This is the sheet for the inner part of a servo motor's stator: twelve teeth at 30°, each carrying one ready-wound coil. Datum: the motor's axis.

- The ten-pole rotor turns within 29.1 mm diameter; the stator's bore is 30 mm and must be true without later machining.
- Coils are pushed on from outside. Their bobbins have a passage 4.24 mm wide and lie between radii 15.95 and 24.3 mm.
- A yoke ring then slides over along the axis. It has a flat at radius 24.55 mm behind each tooth, with a dovetail seat 2.7 mm wide at the neck and 3.3 mm at its floor, radius 25.65 mm.
- 104 sheets make a pack 52 mm long, which must hold together while it is handled.

Peak torque is 3.82 N m; the field alternates at up to 417 Hz. We use 10.4 million sheets a year.

At 10 million a year and 417 Hz, this is stamped electrical steel: M400-50A, 0.5 mm thick.

All twelve teeth stay one piece, tied at the bore by bridges about 0.5 mm thick. One punch then sets the 30 mm bore, and no tooth can shift into the 0.45 mm running gap. The bridges shunt some flux, but each saturates at about an eighth of what a tooth can carry, so the two beside a tooth take a quarter at most.

Each tooth is 4 mm wide and straight, so a coil slides on with 0.12 mm a side. It ends in a dovetail 2.6 mm at the neck and 3.2 mm at the end, with 0.05 mm of play in the yoke. At peak torque a tooth takes 3.82 / 0.015 / 12 = 21 N at the bore. Over a 9.5 mm lever that bends the neck, 52 mm long in the pack, with only 3.4 MPa.

Six 1 mm dimples, 0.25 mm high, lock each sheet to the next. Outline corners are R0.25.

The model, in CadQuery:

```python
"""Tooth lamination."""

from math import cos, radians, sin
import cadquery as cq

TEETH = 12
SHEET_T = 0.5
DIMPLE_D = 1
DIMPLE_H = 0.25
DIMPLES = 6
STAR_DIMPLE_R = 20
STATOR_BORE = 30
TOOTH_W, BRIDGE_T, SHOE_ANGLE, SHOE_END, YOKE_FROM = 4, 0.55, 11, 15.9, 24.5
TENON_NECK = 2.6
TENON_W = 3.2
TENON_H = 1.1
PUNCH_R = 0.25


def polar(r, angle):
    return r * cos(radians(angle)), r * sin(radians(angle))


def turn(point, angle):
    c, s = polar(1, angle)
    return point[0] * c - point[1] * s, point[0] * s + point[1] * c


def around(half, count):
    """Corners all round, from those on one side of the X axis."""
    one = [(x, -y) for x, y in half[::-1]] + half
    return [turn(c, 360 / count * k) for k in range(count) for c in one]


def tooth_corners():
    half = [(YOKE_FROM + TENON_H, TENON_W / 2), (YOKE_FROM, TENON_NECK / 2), (YOKE_FROM, TOOTH_W / 2), (SHOE_END, TOOTH_W / 2),
            polar(STATOR_BORE / 2 + BRIDGE_T, SHOE_ANGLE)]
    return around(half, TEETH)


sheet = (
    cq.Workplane("XY")
    .polyline(tooth_corners()).close()
    .extrude(SHEET_T)
    .edges("|Z").fillet(PUNCH_R)
    .faces(">Z").workplane(origin=(0, 0, 0))
    .hole(STATOR_BORE)
)

# Half-sheared pegs on top, each with a pit behind it
result = (
    sheet
    .faces(">Z").workplane(origin=(0, 0, 0))
    .polarArray(STAR_DIMPLE_R, 0, 360, DIMPLES)
    .circle(DIMPLE_D / 2)
    .extrude(DIMPLE_H)
    .faces("<Z").workplane(origin=(0, 0, 0))
    .polarArray(STAR_DIMPLE_R, 0, 360, DIMPLES)
    .circle(DIMPLE_D / 2)
    .cutBlind(-DIMPLE_H)
)
```
